This cover closes the rod end of a 32 mm bore air cylinder. Measure from its mounting face, positive inward.

- Barrel: starts at 28 mm; M6 threads on a 32.5 mm square.
- Four cover screws: heads 9 mm across, from 0.5 to 22.5 mm.
- Bracket: centres on 30 d11.
- Rod: 12 mm; its spanner flats come back to -20 mm.
- Rod bush: split, 15.2 mm across, 7.7 mm long, closes to 14.4 mm.
- Rod seal: needs an 18 x 5 mm groove.
- Piston sleeve: 16 mm across, comes in as far as 13.5 mm.
- Piston bumper: 26.5 mm across, lands on the cover at 33 mm.
- Floating seal round the sleeve: needs a 22 x 5 mm groove.
- Brake needle: M4 x 0.5 with a 6 mm sealed head. It throttles the air trapped outside the sleeve.
- Needle retainer: a ring 7.85 mm across and 0.8 mm thick, staked into the cover over the needle's head.
- Port: G1/8, beside the needle.

Pressure is 12 bar, with braking peaks estimated at 3.9 kN on the cover. 50,000 a year, light and cheap.

At this volume a die-casting in aluminium A380 suits the lobed block, with 1° of draft from the joint face and cored hollows to save mass. The seats for bush, seals and barrel are turned in one chucking, so that rod, sleeve and barrel share an axis.

A 31.9 mm spigot, 5 mm long, centres the cover in the barrel and carries an O-ring. The nose is 18 mm long, which leaves 2 mm to the spanner flats. Its 14.5 mm bore lets the closed bush through, and the bush then springs into a 15.2 mm seat between two shoulders. The rod seal's groove lies outside it.

A pocket, 18 mm at its mouth, takes the sleeve. Trapped air leaves by a 1.5 mm bypass from the spigot's face to the needle's 1.8 mm orifice. The bypass runs midway between the O-ring's groove and the floating seal's, with 1.15 mm of wall to each.

The part in FreeCAD (millimetres):

```python
"""Front cover."""

from math import radians, sqrt, tan
import FreeCAD as App
import Part
from FreeCAD import Vector

BORE = 32
BOLT_SQUARE = 32.5
BOSS_D = 29.9
NOSE_L = 18
PORT_D = 9.728
PORT_DRILL = 8.8
COVER_L = 28
LOBE_R = 6
LEAD_IN, LEAD_ANGLE = 1, 30  # for the seals
SIDE, DRAFT, CORE_DRAFT, CAST_R, EDGE_R = 45.4, 1, 2, 1, 0.6
COVER_FLANK, COVER_CROWN = [(13.4, SIDE / 2), (7.8, 16.8)], 18.4
NOSE_STEP, NOSE_D = 10.5, 28.8
SPIGOT_D, SPIGOT_L = BORE - 0.1, 5
SPIGOT_END = COVER_L + SPIGOT_L
GLAND_DEPTH = 1.2
GLAND_W = 2
COVER_RING_Z = COVER_L + SPIGOT_L / 2
POCKET_D, POCKET_FLOOR, POCKET_DRAFT = 18, 3, 1.5  # cushion pocket
MOUTH_D, CUSHION_GROOVE_D, CUSHION_GROOVE_W, CUSHION_Z = 18.8, 22, 5, 26.5
COUNTERBORE_D, CLEAR_D, SCREW_SEAT = 9.6, 6.6, 22.5
PORT_Y, PORT_Z = 5.25, 19.5
PORT_FACE, SPOT_D = 22.2, 15
PORT_THREAD, PORT_DEPTH, THROAT_D, THROAT_END = 10.5, 12, 4.5, 1  # 8 of full thread and the tap's lead
NOSE_BORE, NOSE_MOUTH_D, LEDGE_BREAK = 14.5, 16, 0.2
BUSH_SEAT_D, BUSH_SEAT_W, BUSH_Z = 15.2, 8, -9
SEAL_GROOVE_D, SEAL_GROOVE_W, SEAL_Z = 18, 5, -15.5
SIDE_HOLLOW_W, HOLLOW_DRAFT = 4.2, 2.5
SIDE_HOLLOWS = [(18.1, -5.2, 4, 0, 13), (18.1, 2.6, 8.6, 0, 13), (19.1, -5.5, 7, COVER_L, 24)]  # x, y, length, mouth, floor
LOBE_HOLLOW_R, LOBE_HOLLOW_W, LOBE_HOLLOW_L, LOBE_HOLLOW_DEPTH = 19.8, 7.6, 8.8, 22
PORT_WALL = 2.4  # left standing in the hollows next to port and needle
BREAK = 0.3
NEEDLE_Y, NEEDLE_Z, ORIFICE_D = -7, 18.5, 1.8
BYPASS_D, BYPASS_SPOT_D = 1.5, 3.2  # the countersink reaches past the bumper's rim
BYPASS_R = (CUSHION_GROOVE_D + BORE - 2 * GLAND_DEPTH) / 4  # midway between the spigot's two grooves
BYPASS_X = sqrt(BYPASS_R**2 - NEEDLE_Y**2)
SEAT_X, NEEDLE_THREAD_X, GLAND_X, RETAINER_X = 9, 11.3, 16.9, 20.8
GLAND_MOUTH_D, GLAND_DRILL, REAM_SHORT = 6.7, 5.8, 0.5  # the mouth leads the O-ring in
NEEDLE_D = 4
NEEDLE_PITCH = 0.5
NEEDLE_BORE = 6
RETAINER_D = 8
RETAINER_L = 0.8
STAKE_BORE = 7.2  # the rim that is staked over the retainer
PUNCH_D, PUNCH_DEPTH = 9, 0.25  # a flat ring punch presses that rim down and inward

# origin and direction
AXIS = (Vector(0, 0, 0), Vector(0, 0, 1))
PORT = (Vector(0, PORT_Y, PORT_Z), Vector(1, 0, 0))
THROTTLE = (Vector(0, NEEDLE_Y, NEEDLE_Z), Vector(1, 0, 0))
BYPASS = (Vector(BYPASS_X, NEEDLE_Y, 0), Vector(0, 0, 1))


def edges_at(shape, z):
    """The edges that lie in the horizontal plane at z."""
    return [e for e in shape.Edges if all(abs(v.Z - z) < 1e-4 for v in e.Vertexes)]


def disc(d, z0, z1, axis=AXIS):
    origin, direction = axis
    return Part.makeCylinder(d / 2, z1 - z0, origin + direction * z0, direction)


def drafted(d, z0, z1, draft, axis=AXIS):
    """A boss or core that is d across at z0 and narrows toward z1."""
    origin, direction = axis
    height = abs(z1 - z0)
    way = 1 if z1 > z0 else -1
    return Part.makeCone(
        d / 2,
        d / 2 - height * tan(radians(draft)),
        height,
        origin + direction * z0,
        direction * way,
    )


def fluted_square(side, flank, crown, root_r):
    """Four corner lobes, with a crowned flute on each side but the port's."""
    right = [Vector(x, y, 0) for x, y in flank]
    left = [Vector(-x, y, 0) for x, y in flank]
    flanks = Part.makePolygon([right[1], right[0], Vector(0, side, 0), left[0], left[1]])
    arc = Part.Arc(left[1], Vector(0, crown, 0), right[1]).toShape()
    flute = Part.Face(Part.Wire(flanks.Edges + [arc])).extrude(Vector(0, 0, COVER_L))
    roots = [e for e in flute.Edges if abs(e.CenterOfMass.y - flank[1][1]) < 1e-4]
    flute = flute.makeFillet(root_r, roots)

    square = Part.makeBox(side, side, COVER_L, Vector(-side / 2, -side / 2, 0))
    corners = [e for e in square.Edges if abs(e.CenterOfMass.z - COVER_L / 2) < 1e-4]
    square = square.makeFillet(LOBE_R, corners)
    for angle in (0, 90, 180):
        square = square.cut(flute.rotated(Vector(0, 0, 0), Vector(0, 0, 1), angle))
    return square


def cover_block():
    """The lobed block, drafted from the joint face."""
    lobed = fluted_square(SIDE, COVER_FLANK, COVER_CROWN, CAST_R)
    joint = max(lobed.Faces, key=lambda f: f.CenterOfMass.z).OuterWire
    foot = joint.makeOffset2D(-COVER_L * tan(radians(DRAFT)), join=2).Wires[0]
    foot = foot.translated(Vector(0, 0, -COVER_L))
    block = Part.makeLoft([foot, joint], True, True)
    return block.makeFillet(EDGE_R, edges_at(block, 0))


def rectangle(width, length, z):
    x, y = width / 2, length / 2
    return Part.makePolygon(
        [Vector(-x, -y, z), Vector(x, -y, z), Vector(x, y, z), Vector(-x, y, z), Vector(-x, -y, z)]
    )


def hollow(width, length, mouth, floor):
    """A cored pocket with draft and round corners; its core begins 1 outside the mouth."""
    way = 1 if floor > mouth else -1
    depth = abs(floor - mouth) + 1
    narrowing = 2 * depth * tan(radians(HOLLOW_DRAFT))
    core = Part.makeLoft(
        [
            rectangle(width, length, mouth - way),
            rectangle(width - narrowing, length - narrowing, floor),
        ],
        True,
        True,
    )
    return core.makeFillet(CAST_R, [e for e in core.Edges if way * (e.CenterOfMass.z - mouth) > 0])


def core_out(body):
    """Lightens the port side, and the lobes between screws and boss."""
    for x, y, length, mouth, floor in SIDE_HOLLOWS:
        body = body.cut(hollow(SIDE_HOLLOW_W, length, mouth, floor).translated(Vector(x, y, 0)))
    for angle, wall in ((45, PORT_WALL), (135, 0), (225, 0), (315, -PORT_WALL)):
        core = hollow(LOBE_HOLLOW_W, LOBE_HOLLOW_L - abs(wall), 0, LOBE_HOLLOW_DEPTH)
        core = core.translated(Vector(LOBE_HOLLOW_R, wall / 2, 0))
        body = body.cut(core.rotated(Vector(0, 0, 0), Vector(0, 0, 1), angle))
    return body


def stake_rim(body):
    under, pressed = RETAINER_X + RETAINER_L, PORT_FACE - PUNCH_DEPTH
    return (
        body.fuse(disc(RETAINER_D, under, pressed, THROTTLE))
        .cut(disc(STAKE_BORE, under, pressed, THROTTLE))
        .cut(disc(PUNCH_D, pressed, PORT_FACE, THROTTLE))
    )


def cover(staked):
    """The block with spigot, cushion pocket, screw holes, port and throttle."""
    body = core_out(cover_block())

    spigot = disc(SPIGOT_D, COVER_L, SPIGOT_END)
    spigot = spigot.makeChamfer(BREAK, edges_at(spigot, SPIGOT_END))
    ring_z = COVER_RING_Z - GLAND_W / 2
    gland = disc(BORE, ring_z, ring_z + GLAND_W).cut(disc(BORE - 2 * GLAND_DEPTH, ring_z, ring_z + GLAND_W))
    body = body.fuse(spigot).cut(gland)

    pocket = drafted(POCKET_D, CUSHION_Z, POCKET_FLOOR, POCKET_DRAFT)
    pocket = pocket.makeFillet(CAST_R, edges_at(pocket, POCKET_FLOOR))
    body = (
        body.cut(pocket)
        .cut(disc(MOUTH_D, CUSHION_Z, SPIGOT_END))
        .cut(drafted(MOUTH_D + 2 * BREAK, SPIGOT_END, SPIGOT_END - BREAK, 45))
        .cut(disc(CUSHION_GROOVE_D, CUSHION_Z, CUSHION_Z + CUSHION_GROOVE_W))
    )

    for d, z0, z1 in ((COUNTERBORE_D, 0, SCREW_SEAT), (CLEAR_D, SCREW_SEAT, COVER_L)):
        for x in (-BOLT_SQUARE / 2, BOLT_SQUARE / 2):
            for y in (-BOLT_SQUARE / 2, BOLT_SQUARE / 2):
                body = body.cut(disc(d, z0, z1).translated(Vector(x, y, 0)))

    for d, bottom in ((SPOT_D, PORT_FACE), (PORT_D, PORT_FACE - PORT_THREAD),
                      (PORT_DRILL, PORT_FACE - PORT_DEPTH), (THROAT_D, THROAT_END)):
        body = body.cut(disc(d, bottom, SIDE, PORT))
    body = body.cut(drafted(PORT_D + BREAK, PORT_FACE, PORT_FACE - LEAD_IN, 45, PORT))

    for d, bottom in ((SPOT_D, PORT_FACE), (RETAINER_D, RETAINER_X), (NEEDLE_BORE, GLAND_X),
                      (GLAND_DRILL, GLAND_X - REAM_SHORT), (NEEDLE_D, NEEDLE_THREAD_X),
                      (NEEDLE_D - NEEDLE_PITCH, SEAT_X), (ORIFICE_D, THROAT_END)):
        body = body.cut(disc(d, bottom, SIDE, THROTTLE))
    body = body.cut(drafted(GLAND_MOUTH_D, RETAINER_X, RETAINER_X - LEAD_IN, LEAD_ANGLE, THROTTLE))
    if staked:
        body = stake_rim(body)

    return (
        body.cut(disc(BYPASS_D, NEEDLE_Z, SPIGOT_END, BYPASS))
        .cut(drafted(BYPASS_SPOT_D, SPIGOT_END, SPIGOT_END - LEAD_IN, 45, BYPASS))
    )


staked = True  # as assembled; False gives the cover as machined, open for needle and retainer

boss = disc(BOSS_D, -NOSE_STEP, 0)
boss = boss.makeChamfer(BREAK, edges_at(boss, -NOSE_STEP))
nose = drafted(NOSE_D, -NOSE_STEP, -NOSE_L, CORE_DRAFT)
nose = nose.makeFillet(EDGE_R, edges_at(nose, -NOSE_L))

result = (
    cover(staked)
    .fuse(boss)
    .fuse(nose)
    .cut(disc(NOSE_BORE, -NOSE_L, CUSHION_Z))
    .cut(disc(BUSH_SEAT_D, BUSH_Z, BUSH_Z + BUSH_SEAT_W))
    .cut(disc(SEAL_GROOVE_D, SEAL_Z, SEAL_Z + SEAL_GROOVE_W))
    .cut(drafted(NOSE_BORE + 2 * LEDGE_BREAK, SEAL_Z, SEAL_Z - LEDGE_BREAK, 45))
    .cut(drafted(NOSE_MOUTH_D, -NOSE_L, SEAL_Z, LEAD_ANGLE))
    .removeSplitter()
)
Part.show(result)
```
